Two hydraulic hoses, 12 mm across, and one 7 mm cable go over the top of a forklift's mast. They need a wheel to run on.

It turns on a fixed, hardened 25 mm shaft. Measured along the shaft from the face of a steel lug, the lines run at 12, 29 and 46 mm, the cable last; a retaining ring stands at 57.5. All three lines must bend about the shaft with their centres at radius 62, to match the chains beside them. The hoses may not bend tighter than R32. A flat beam passes 80 mm above the shaft's axis.

Springs hold the lines taut with up to 182 N in total, so the shaft sees about 370 N. The wheel turns at roughly one radian a second during a lift. The lines must not jump out when slack, nor wear. No lubrication; 200 a year.

The lines share one centre radius but not one thickness, so the grooves have different floors: radius 56 under the hoses and 58.5 under the cable. Each groove is 1 mm wider than its line.

The flanges reach radius 75, which leaves 5 mm under the beam. Even the 7 mm cable can't pass that gap, so the beam itself keeps slack lines in their grooves.

Acetal slides dry on a hardened shaft and is kind to hose covers. The pressure in the bore is only 370 / (25 × 56) = 0.26 MPa, so no separate bush is needed. The bore is 25.1 mm.

The wheel is 56 wide, with 1.5 mm of play between lug and ring. At 200 a year it is turned from bar; a mould would not pay. The gripped end is faced last.

The grooves' six edges at the rim are rounded to 1 mm. A line has only 0.5 mm on each side and the wheel can shift by more, so the lines rub on these edges as they run in, and sharp ones would wear their covers. The thinnest flange, 4 mm, keeps 2 mm of its rim at radius 75.

CAD program (build123d, mm):

```python
"""Hose pulley.

The shaft's axis is z. z = 0 is the pulley's end face beside the lug, 1 mm off the lug's face, so the lines run at z = 11, 28 and 45.
PULLEY_Y and HOSE_LANES are places across the truck, from its middle; only their differences shape the pulley.
"""

from build123d import *

SHEAVE_R = 62
PULLEY_Y = -98
PULLEY_W = 56
HOSE_LANE = 17
HOSE_LANES = [PULLEY_Y + PULLEY_W / 2 + k * HOSE_LANE for k in (-1, 0, 1)]  # two tilt hoses and the sensor cable
PIN_D = 25


def outline(corners, plane=Plane.XY):
    """A sketch through corners (u, v) or (u, v, radius)."""
    with BuildSketch() as sketch:
        Polygon(*[c[:2] for c in corners], align=None)
        for u, v, *radius in corners:
            if radius:
                fillet(sketch.vertices().sort_by_distance((u, v, 0))[0], radius[0])
    return plane * sketch.sketch


def turned(corners, mode=Mode.ADD, at=Location()):
    """Revolves a half section (radius, z) about z."""
    add(at * Solid.revolve(outline(corners, Plane.XZ).face(), 360, Axis.Z), mode=mode)


PULLEY_R, LINES = SHEAVE_R + 13, (12, 12, 7)  # the flanges run 5 under the top beam, which keeps the lines in their grooves
RIM_ROUND = 1  # on the grooves' edges, where the lines rub as they run in

lanes = [(y - PULLEY_Y, d / 2 + 0.5, SHEAVE_R - d / 2) for y, d in zip(HOSE_LANES, LINES)]
grooves = [corner for z, half, root in lanes for corner in ((PULLEY_R, z - half, RIM_ROUND), (root, z - half), (root, z + half), (PULLEY_R, z + half, RIM_ROUND))]
with BuildPart() as pulley:
    turned([(PIN_D / 2 + 0.05, 0), (PULLEY_R, 0), *grooves, (PULLEY_R, PULLEY_W), (PIN_D / 2 + 0.05, PULLEY_W)])

result = pulley.part
```
